The bonnet closes the top of a DN50 valve body and carries the actuator. Heights are from its flange's underside, on the stem axis.

- **Body:** bore 74 mm; gasket 86 × 99.5 × 1.4 mm, top at -2.8 mm; four M12 studs on 116 mm.
- **Wedge:** 62 mm across, rises to 7.3 mm.
- **Stem:** 18 mm; its 24 mm collar ends in a 45° cone, which must stop with its 23 mm diameter at a height of 23 mm.
- **Packing:** 18 × 28 mm, from 33 to 53 mm.
- **Gland:** 36 × 81 × 26.5 mm, put in from the side before the stem; two M8 swing bolts 31 mm off axis, on 6 mm pins at 49.5 mm.
- **Drive nut:** 31.9 mm journal; 59 mm collar between 60 mm thrust rings, stack 137.7 to 176 mm; held by an M65 × 2 retainer. Needs greasing.
- **Actuator:** foot at 194 mm, four M12 on 104 mm, 70 mm recess.

Loads: 24 bar on test, 22 kN of thrust, 90 N·m. Outdoors, unpainted; 2,000 a year.

Backseat, packing box and nut housing must share one axis, or the stem rubs. So flange, yoke and actuator pad are one lost-wax casting in 304, turned from both ends.

The two yoke arms stand 56 mm apart, which lets the 36 mm wide gland in from the side. Each is a 26 × 6 mm strip with a 13 mm rib outside. Together they have 455 mm², so 22 kN gives 48 MPa of direct tension. Bending raises this at the corners, so the yoke needs a load test.

Below, a 65 mm room takes the wedge's top, and a 45° backseat stops the stem. The box has an 8.5 mm wall. Paired lugs beside it hold the swing bolts, so the gland's pull stays within the casting.

The housing is bored 60.2 mm for the thrust rings, over a floor 11.7 mm thick. A shoulder at 176 mm stops the retainer and so sets the nut's play. A 69.9 mm register centres the actuator. Tapped holes take a grease nipple in front and a lock screw behind.

CAD program (CadQuery, mm):

```python
"""Bonnet."""

import math

import cadquery as cq

EDGE = 0.5  # chamfer of turned edges
JOINT_D, JOINT_T, JOINT_GAP = 140, 12, 1.7
STUD_PCD = 116
STUD_HOLE = 13.5
SPIGOT_D, SPIGOT_H, SPIGOT_PLAY = 74, 8, 0.15
GASKET_D = 99.5
RECESS_H = 2.5
GASKET_T = 1.4
MALE_H = JOINT_GAP + RECESS_H - GASKET_T
DOME_D, DOME_EAVE, DOME_TOP, DOME_R, DOME_FOOT_R = 82, 29, 32, 12, 5
ROOM_D, ROOF = 65, 23
BACKSEAT_D, THROAT_D = 23, 18.5
BOX_D, BOX_TOP, BOX_BORE, BOX_MOUTH = 45, 60, 28, 1
BOX_FLOOR = 33
ARM_X, ARM_T, ARM_W, ARM_R = 28, 6, 26, 9
RIB_W, RIB_FOOT, RIB_KNEE, KNEE_R = 13, 30, 47, 13
LUG_GAP, LUG_T, LUG_R = 13, 7, 7.5
PIN_Y, PIN_Z, PIN_HOLE = 31, 49.5, 6.1
HOUSING_D, HOUSING_Z = 80, 126
HOUSING_BORE, JOURNAL_D = 60.2, 32
NIPPLE_Z, NIPPLE_D, NIPPLE_SPOT, NIPPLE_SEAT = 163.5, 10, 14, 39  # DIN 71412, M10x1
LOCK_Z = 181
LOCK_D = 6
PAD, PAD_T, PAD_R, PAD_TOP = 100, 19, 10, 194
PAD_PCD, PAD_THREAD = 104, 12
REGISTER_D, REGISTER_H = 69.9, 3  # enters the actuator's 70 recess
BONNET_TOP = PAD_TOP + REGISTER_H
THRUST_T = 3
END_PLAY = 0.3
COLLAR_T = 32
RETAINER_D = 65
RETAINER_PITCH = 2
RETAINER_SEAT, RETAINER_THREAD_Z = 176, 184.5  # it is tightened on a shoulder, which sets the nut's end play
HOUSING_FLOOR = RETAINER_SEAT - 2 * THRUST_T - COLLAR_T - END_PLAY


def outline(*corners):
    """A face through corners (u, v) or (u, v, fillet radius)."""
    points = [c[:2] for c in corners]
    sketch = cq.Sketch().polygon(points + points[:1])
    for u, v, radius in (c for c in corners if len(c) == 3):
        sketch = sketch.reset().vertices(cq.selectors.NearestToPointSelector((u, v, 0))).fillet(radius)
    return sketch.reset()


def bolt_circle(workplane, pcd):
    """Four places that straddle the centre lines."""
    return workplane.polarArray(pcd / 2, 45, 360, 4)


def rims(part, d):
    """The round edges of that diameter."""
    return part.edges("%CIRCLE").filter(lambda e: abs(2 * e.radius() - d) < 0.01)


def seams(joined, *parts):
    """The edges along which the joined parts meet."""
    own = cq.Compound.makeCompound([e for part in parts for e in part.edges().vals()])
    return joined.edges().filter(lambda e: own.distance(cq.Vertex.makeVertex(*e.positionAt(0.5).toTuple())) > 0.001)


def bonnet_casting(stock=0.0):
    """Flange, dome, stuffing box, lugs, yoke, housing and pad before boring, with stock on the faces that are cut."""
    rim, spigot, arm_out = JOINT_D / 2 + stock, (SPIGOT_D - SPIGOT_PLAY) / 2 + stock, ARM_X + ARM_T
    male, rib_out = GASKET_D / 2 + stock, HOUSING_D / 2 - EDGE

    arm = (
        cq.Workplane("XZ", origin=(0, ARM_W / 2, 0))
        .placeSketch(outline((0, BOX_TOP - ARM_T), (arm_out, BOX_TOP - ARM_T, ARM_R + ARM_T), (arm_out, HOUSING_Z),
                             (ARM_X, HOUSING_Z), (ARM_X, BOX_TOP, ARM_R), (0, BOX_TOP)))
        .extrude(ARM_W)
    )
    rib = (
        cq.Workplane("XZ", origin=(0, RIB_W / 2, 0))
        .placeSketch(outline((0, ROOF), (RIB_FOOT, ROOF), (RIB_FOOT, RIB_KNEE, KNEE_R),
                             (rib_out, RIB_KNEE + rib_out - RIB_FOOT, 18), (rib_out, HOUSING_Z),
                             (arm_out - 1, HOUSING_Z), (arm_out - 1, BOX_TOP - 3, ARM_R), (0, BOX_TOP - 3)))
        .extrude(RIB_W)
    )
    arm = arm.union(rib)
    for width in (ARM_W, RIB_W):
        sides = arm.faces("|Y").filter(lambda f: abs(abs(f.Center().y) - width / 2) < 0.01)
        arm = (
            sides.edges()
            .filter(lambda e: e.Center().x > 1 and ROOF + 1 < e.Center().z < HOUSING_Z - 1)
            .fillet(1.2)
        )
    arms = arm.union(arm.rotate((0, 0, 0), (0, 0, 1), 180))

    head = (
        cq.Workplane("XY", origin=(0, 0, PAD_TOP - PAD_T))
        .rect(PAD, PAD)
        .extrude(PAD_T + stock)
        .edges("|Z").fillet(PAD_R)
        .faces("<Z").edges().fillet(1.5)
        .faces(">Z").edges().chamfer(EDGE + stock)
    )
    housing = cq.Workplane("XY", origin=(0, 0, HOUSING_Z))
    head = head.union(housing.circle(HOUSING_D / 2).extrude(PAD_TOP - HOUSING_Z))
    register = cq.Workplane("XY", origin=(0, 0, HOUSING_Z)).circle(REGISTER_D / 2 + stock)
    head = head.union(register.extrude(BONNET_TOP + stock - HOUSING_Z))
    head = rims(head, HOUSING_D).edges(">Z").fillet(2)

    dome = (
        cq.Workplane("YZ")
        .placeSketch(outline((0, -SPIGOT_H - stock), (spigot, -SPIGOT_H - stock), (spigot, -MALE_H - stock),
                             (male, -MALE_H - stock), (male, -stock), (rim, -stock), (rim, JOINT_T + stock),
                             (DOME_D / 2, JOINT_T + stock, DOME_FOOT_R - stock), (DOME_D / 2, DOME_EAVE, DOME_R),
                             (BOX_D / 2, DOME_TOP, 4), (BOX_D / 2, BOX_TOP), (0, BOX_TOP)))
        .revolve(360, (0, 0, 0), (0, 1, 0))
    )
    body = seams(dome.union(arms), dome, arms).filter(lambda e: e.Center().z < BOX_TOP - 0.01).fillet(1.5)

    cheek, pitch = lug(), LUG_GAP + LUG_T
    hinge = cheek.translate((-pitch / 2, 0, 0)).union(cheek.translate((pitch / 2, 0, 0)))
    lugs = hinge.union(hinge.rotate((0, 0, 0), (0, 0, 1), 180))
    body = seams(body.union(lugs), body, lugs).fillet(0.8)

    room = (
        cq.Workplane("YZ")
        .placeSketch(outline((0, -SPIGOT_H - stock), (ROOM_D / 2, -SPIGOT_H - stock), (ROOM_D / 2, ROOF, 9), (0, ROOF)))
        .revolve(360, (0, 0, 0), (0, 1, 0))
    )
    return body.union(head).cut(room)


def lug():
    """One cheek of a swing bolt's hinge; its back rises to the rim of the stuffing box."""
    middle, end = (
        (PIN_Y + LUG_R * math.cos(math.radians(a)), PIN_Z + LUG_R * math.sin(math.radians(a))) for a in (-6, 78)
    )
    return (
        cq.Workplane("YZ", origin=(-LUG_T / 2, 0, 0))
        .moveTo(PIN_Y, PIN_Z - LUG_R)
        .threePointArc(middle, end)
        .lineTo(BOX_BORE / 2 + 2, BOX_TOP - EDGE)
        .lineTo(BOX_BORE / 2 + 2, PIN_Z - LUG_R)
        .close()
        .extrude(LUG_T)
        .faces("|X").edges("not |Z").fillet(1)
    )


top = cq.Workplane("XY", origin=(0, 0, BONNET_TOP))
bonnet = (
    bonnet_casting()
    .copyWorkplane(top)
    .cboreHole(RETAINER_D - RETAINER_PITCH, RETAINER_D, BONNET_TOP - RETAINER_THREAD_Z, BONNET_TOP - RETAINER_SEAT)
    .copyWorkplane(top)
    .cboreHole(JOURNAL_D, HOUSING_BORE, BONNET_TOP - HOUSING_FLOOR, BONNET_TOP - HOUSING_Z)
)
bonnet = rims(bonnet, JOINT_D).add(rims(bonnet, SPIGOT_D - SPIGOT_PLAY).edges("<Z")).chamfer(EDGE)
for d in (REGISTER_D, RETAINER_D, JOURNAL_D):
    bonnet = rims(bonnet, d).edges(">Z").chamfer(EDGE)

# backseat, throat and stuffing box
bonnet = bonnet.cut(
    cq.Workplane("YZ")
    .polyline([(0, ROOF), (BACKSEAT_D / 2, ROOF), (THROAT_D / 2, ROOF + (BACKSEAT_D - THROAT_D) / 2),
               (THROAT_D / 2, BOX_FLOOR), (BOX_BORE / 2, BOX_FLOOR), (BOX_BORE / 2, BOX_TOP - BOX_MOUTH),
               (BOX_BORE / 2 + BOX_MOUTH, BOX_TOP), (0, BOX_TOP)])
    .close()
    .revolve(360, (0, 0, 0), (0, 1, 0))
)

flange = bonnet.copyWorkplane(cq.Workplane("XY", origin=(0, 0, JOINT_T)))
bonnet = bolt_circle(flange, STUD_PCD).hole(STUD_HOLE, JOINT_T)
pad = bonnet.copyWorkplane(cq.Workplane("XY", origin=(0, 0, PAD_TOP)))
bonnet = bolt_circle(pad, PAD_PCD).cskHole(PAD_THREAD, PAD_THREAD + 2 * EDGE, 90, PAD_T)

bonnet = bonnet.cut(
    cq.Workplane("YZ", origin=(-BOX_D / 2, 0, 0))
    .pushPoints([(PIN_Y, PIN_Z), (-PIN_Y, PIN_Z)])
    .circle(PIN_HOLE / 2)
    .extrude(BOX_D)
)
bonnet = (
    bonnet
    .copyWorkplane(cq.Workplane("XZ", origin=(0, -PAD / 2, NIPPLE_Z)))
    .cboreHole(NIPPLE_D, NIPPLE_SPOT, PAD / 2 - NIPPLE_SEAT, PAD / 2 - HOUSING_D / 4)
    .copyWorkplane(cq.Workplane("ZX", origin=(0, PAD / 2, LOCK_Z)))
    .hole(LOCK_D, PAD / 4)
)

result = bonnet
```
